Specify the mains inlet for a 16 A, 250 V cord with a C19 plug. Each supply has two, so 8,000 a year.

Datum: the centre of the inlet on the front plate's face; mm.
- Plate opening 25.4 wide and 33.4 high, corners 2.
- Two M3 screws, 21 above and below the centre. They also hold a cord clamp whose feet lie flat on the inlet's front, out to 25.6 above and below.
- The clamp's feet are set for a front 3 mm proud of the plate.
- Free on the plate: 28 above and below, 20 to each side.
- Free behind the plate's face: 30, leads apart. The leads end in 6.3 mm push-on receptacles.

The plug stands upright, with earth on the left seen from the front. Earth must make first and break last. Room air, 35 °C; up to 55 °C inside the case.

IEC 60320 fixes the C20 face, so this is a bought inlet, moulded in flame-retardant nylon.

Its recess is 21 x 29 mm and 20 deep. The blades are 2 x 6 mm: line and neutral 13 apart, earth 8 to their left. Earth is 18 mm long and the others 15, so it makes 3 mm earlier and breaks last.

The body is 25 x 33 mm, which leaves 0.2 mm all round in the opening and 2 mm walls beside the recess. The flange is 30 x 53 mm and 3 thick, so the clamp's feet lie wholly on it. Its holes are 3.4 mm.

Behind, three 6.3 x 0.8 mm tabs end 27 mm from the plate's face, inside the 30 allowed. The body's back is at 19 mm, which leaves 8 mm of tab, and a 6.3 mm receptacle needs 8 mm to go fully home; tabs that end at 26 mm would be 1 mm too short. The inlet must be ordered with tabs 8 mm clear of the body.

The part in CadQuery (millimetres):

```python
"""Inlet. IEC 60320 C20, upright: recess 21 x 29, blades 2 x 6."""

import cadquery as cq

INLET_PITCH = 42
INLET_FLANGE = 3
INLET_CUT = (25.4, 33.4)
CLEAR_M3 = 3.4
UP = (True, True, False)
INLET_PINS, INLET_DEPTH = [(4, -6.5), (4, 6.5), (-4, 0)], 27  # line, neutral, earth; IEC 60320: from outside, with earth up, line is on the left

floor = INLET_FLANGE - 20
flange = (
    cq.Workplane("XY")
    .box(30, 53, INLET_FLANGE, centered=UP)
    .edges("|Z").fillet(4)
    .faces(">Z").edges().fillet(0.8)
)
body = (
    cq.Workplane("XY", origin=(0, 0, floor - 2))
    .box(INLET_CUT[0] - 0.4, INLET_CUT[1] - 0.4, 2 - floor, centered=UP)
    .edges("|Z").fillet(2.2)
)
recess = (
    cq.Workplane("XY", origin=(0, 0, floor))
    .box(21, 29, 20, centered=UP)
    .edges("|Z").fillet(3)
)
inlet = flange.union(body).cut(recess)

for (x, y), length in zip(INLET_PINS, (15, 15, 18)):
    blade = cq.Workplane("XY", origin=(x, y, floor)).box(2, 6, length, centered=UP)
    tab = cq.Workplane("XY", origin=(x, y, -INLET_DEPTH)).box(0.8, 6.3, INLET_DEPTH + floor, centered=UP)
    inlet = inlet.union(blade).union(tab)

result = (
    inlet.faces(">Z")
    .workplane(origin=(0, 0, INLET_FLANGE))
    .rarray(1, INLET_PITCH, 1, 2)
    .hole(CLEAR_M3)
)
```
